Front wall and floor of an electrical box, 300 a year. Datum: outer foot of the front wall at mid-width; x back, y right, z up.

Welded side and rear sheets close it at y ±377 and x 233; the lid shuts at z 291. Two 40 mm tubes carry it, centred at x 75 and 222.

Floor: M5 screws at x 30 and 180, y ±315, and at x 37, y -10, 30, 110, 150, 195, 235; standoffs (4.2 holes) at x 12 and 82, y -240, -171, -60; clinch nuts (8.7) at x 160, y ±224. Two 10 kg batteries centre on x 160, y ±101.

Wall: 22 mm grommet holes at y ±120, z 72 and ±165, z 105; M16 glands at y 40, 80, 120, z 120; M8 earth bolt at y -95, z 134. Lid knuckles need the top edge clear from y ±218 to ±250.

Rain outside; 3 g shocks.

Thirty holes in two faces suit a laser, and making wall and floor from one blank leaves no seam along the front foot. The sheet is 2 mm DC01 with a single bend.

The batteries weigh 20 kg together, or 590 N at 3 g. They reach from the edge of one tube onto the other, so the floor only spans the 107 mm between them and needs no ribs.

The blank is 754 mm wide, to fit between the side sheets. The wall stops at z 290.5, half a millimetre under the lid, and two 32 mm notches in its top edge clear the lid's knuckles. The floor's rear corners are cut off by 4 mm so that they don't foul the bends of the sheet around them.

Water may still get in past leads and vents, so four 6 mm drains go through the floor. They lie clear of the tubes, which would block them.

CAD program (OpenSCAD, mm):

```openscad
// Box front. Front wall and floor. The brief's datum lies at (365, 0, 320) here; the axes point the same way.

$fn = 96;
eps = 0.01;

SIDES = [-1, 1];
CLEAR_5 = 5.5;  // clearance holes
CLEAR_8 = 9;
TUBE = 40;
TAIL_Z = 300;  // z of the centre of the front tube under the floor
BOX_T = 2;
BOX_X = [365, 600];
BOX_Y = 379;
BOX_FLOOR = TAIL_Z + TUBE / 2;
BOX_TOP = 611;
HINGE_Y = 250;
KNUCKLE = [10, 25];
DRAIN_D = 6;
DRAINS = [for (p = [[380, 368], [555, 240]], s = SIDES) [p[0], s * p[1]]];
GROMMET_HOLE = 22;
MOTOR_LEAD_AT = [120, 392];
HALL_LEAD_AT = [165, 425];
BOX_EARTH = [-95, 454];
GLAND_HOLE = 16.3;
GLAND_Y = [40, 80, 120];
GLAND_Z = 440;
BATTERY_X = 525;
STRAP_SCREW = 224;
DRIVER_AT = [470, 315];
DRIVER_SCREW = 75;
CONTACTOR_AT = [402, 215];
FUSE_AT = [402, 10];
CONTROL_FUSE_AT = [402, 130];
UNIT_SCREW = 20;
BOARD_AT = [412, -150];
BOARD_HOLE_X = 35;
BOARD_HOLE_Y = [-90, -21, 90];

DRIVER_SCREWS = [for (s = SIDES, a = SIDES) [DRIVER_AT[0] + a * DRIVER_SCREW, s * DRIVER_AT[1]]];
UNIT_SCREWS = [for (p = [CONTACTOR_AT, FUSE_AT, CONTROL_FUSE_AT], a = SIDES) p + [0, a * UNIT_SCREW]];
BOARD_HOLES = [for (y = BOARD_HOLE_Y, s = SIDES) [s * BOARD_HOLE_X, y]];
STANDOFFS = [for (p = BOARD_HOLES) BOARD_AT + p];
STRAP_SCREWS = [for (s = SIDES) [BATTERY_X, s * STRAP_SCREW]];
CLINCH_HOLE = 8.7;
STANDOFF_HOLE = 4.2;
HINGE_RELIEF = KNUCKLE[1] + 7;
MOTOR_GROMMETS = [for (s = SIDES) [s * MOTOR_LEAD_AT[0], MOTOR_LEAD_AT[1]]];
HALL_GROMMETS = [for (s = SIDES) [s * HALL_LEAD_AT[0], HALL_LEAD_AT[1]]];
GLANDS = [for (y = GLAND_Y) [y, GLAND_Z]];

function arc(centre, r, from, to) =
    let (n = $fn / 4)
    [for (i = [0 : n]) let (a = from + (to - from) * i / n) centre + r * [cos(a), sin(a)]];

// The section of the folded sheet in x and z: floor, bend and front wall.
module sheet_section() {
    back = BOX_X[1] - BOX_T;
    top = BOX_TOP - 0.5;
    bend = [BOX_X[0] + 2 * BOX_T, BOX_FLOOR + 2 * BOX_T];
    polygon(concat(
        [[back, BOX_FLOOR]],
        arc(bend, 2 * BOX_T, 270, 180),
        [[BOX_X[0], top], [BOX_X[0] + BOX_T, top]],
        arc(bend, BOX_T, 180, 270),
        [[back, BOX_FLOOR + BOX_T]]
    ));
}

module holes(places, d) {
    for (p = places) translate(p) circle(d = d);
}

module wall_cutouts() {
    holes(concat(MOTOR_GROMMETS, HALL_GROMMETS), GROMMET_HOLE);
    holes(GLANDS, GLAND_HOLE);
    holes([BOX_EARTH], CLEAR_8);
    for (s = SIDES)  // clears the lid's knuckles
        translate([s * (HINGE_Y - HINGE_RELIEF / 2), BOX_TOP])
            square([HINGE_RELIEF, 7], center = true);
}

module floor_cutouts() {
    holes(concat(DRIVER_SCREWS, UNIT_SCREWS), CLEAR_5);
    holes(STANDOFFS, STANDOFF_HOLE);
    holes(STRAP_SCREWS, CLINCH_HOLE);
    holes(DRAINS, DRAIN_D);
    for (s = SIDES)  // chamfers the floor's back corners
        translate([BOX_X[1] - BOX_T, s * (BOX_Y - BOX_T)])
            circle(r = 2 * BOX_T, $fn = 4);
}

difference() {
    rotate([90, 0, 0])
        linear_extrude(2 * (BOX_Y - BOX_T), center = true)
            sheet_section();

    translate([BOX_X[0] - eps, 0, 0])
        rotate([90, 0, 90])
            linear_extrude(BOX_T + 2 * eps)
                wall_cutouts();

    translate([0, 0, BOX_FLOOR - eps])
        linear_extrude(BOX_T + 2 * eps)
            floor_cutouts();
}
```
